We need the pivot pin that joins the two blades of kitchen scissors for good. One blade is fast on it and the other turns.

Take z = 0 where the blades meet, and the pin's axis as centre.

- Above: the turning blade, 1.4 mm thick, hole 5.0 mm.
- On that blade: a disc spring, 10 x 5.2 x 0.4 mm, 0.7 mm high when free. It works at 0.5 mm and must never be clamped flat.
- Below: the fixed blade, 1.4 mm thick, hole 3.5 mm, then a washer with a 0.76 mm floor, a 3.6 mm hole and 6.5 mm of flat room.
- A snap-on cap at the top grips an 11 mm rim whose underside is at z = 2.6.
- Keep within z = ±4.5.

A hard cut puts 1,230 N across the pin at z = 0. It is washed in hot detergent. Yearly need: 200,000.

Nothing here should be set by feel, so the pin's own length sets the spring. A shoulder seats on the fixed blade, and the head starts 1.9 mm above it: 1.4 mm of blade plus 0.5 mm of spring. Holding that length to ±0.07 mm leaves at least 0.43 mm for the 0.4 mm spring, provided the turning blade is ground to 1.4 mm at most: a thicker one eats into the 0.03 mm to spare.

The shank is 4.9 mm, giving the turning blade 0.1 mm of play. Below the shoulder, a 3.5 mm tenon fills the fixed blade's hole. It is the weakest section: 1,230 N / 9.6 mm² = 128 MPa in shear. Annealed stainless 304 yields at about 0.58 x 205 = 119 MPa, so a soft tenon would give. Extruded cold by at least a fifth of its area, 304 yields at over 400 MPa, or 230 MPa in shear, and bears the cut. The tenon must therefore be extruded that much in the header, and the pin not annealed afterwards.

I cold head the pin from wire, which forms the length in the die. The head widens on a 45 degree cone to the 11 mm rim at z = 2.6, so the cap's barbs have an edge to catch. At assembly the solid tenon is spun over the washer into a 5 mm tail, 0.9 mm high, which fits the washer's flat floor.

CAD program (CadQuery, mm):

```python
"""Rivet. Solid, with its shoulder on z = 0; spun over, the tenon swells in the plain blade and clamps it against the shoulder."""

import math

import cadquery as cq

BLADE_T = 1.4  # ground from 1.52 strip
PIVOT_D, TENON_D = 5, 3.5  # reamed: the serrated blade turns on the rivet's shank, the plain one is fast on its tenon
SPRING_GAP = 0.5  # the spring then presses with 175 N, and lets the blades part by 0.1 at most
SHANK_D, TENON_PLAY, TENON_LEAD = PIVOT_D - 0.1, 0.05, 0.3
RIM_D, RIM_T, RIM_Z = 11, 0.76, 2.6  # of the head and of the dished washer alike; a cap snaps over each
HEAD_CROWN, HEAD_R, TAIL_D, TAIL_H = 0.5, 0.4, 5, 0.9
HEAD_Z = BLADE_T + SPRING_GAP
spun = True

shank, rim, top = SHANK_D / 2, RIM_D / 2, RIM_Z + RIM_T
grip = BLADE_T + RIM_T
slope = math.atan2(HEAD_CROWN, rim - shank)
turn = math.pi / 2 - slope  # of the profile at the rim's rounded corner
trim = HEAD_R * math.tan(turn / 2)
rivet = (
    cq.Workplane("XZ")
    .moveTo(0, 0)
    .lineTo(shank, 0)
    .lineTo(shank, HEAD_Z)
    .lineTo(rim - RIM_Z + HEAD_Z, HEAD_Z)
    .lineTo(rim, RIM_Z)
    .lineTo(rim, top - trim)
    .threePointArc(
        (rim - HEAD_R + HEAD_R * math.cos(turn / 2), top - trim + HEAD_R * math.sin(turn / 2)),
        (rim - trim * math.cos(slope), top + trim * math.sin(slope)),
    )
    .lineTo(shank, top + HEAD_CROWN)
    .lineTo(0, top + HEAD_CROWN)
    .close()
    .revolve(360, (0, 0, 0), (0, 1, 0))
)
if spun:
    tenon = cq.Workplane("XY").circle(TENON_D / 2).extrude(-grip)
    tail = cq.Workplane("XY", origin=(0, 0, -grip)).circle(TAIL_D / 2).extrude(-TAIL_H)
    rivet = rivet.union(tenon).union(tail).edges("<Z").fillet(HEAD_R)
else:
    d = TENON_D - TENON_PLAY
    tenon = cq.Workplane("XY").circle(d / 2).extrude(-(TENON_D**2 * grip + TAIL_D**2 * TAIL_H) / d**2)
    rivet = rivet.union(tenon).edges("<Z").chamfer(TENON_LEAD)

result = rivet
```
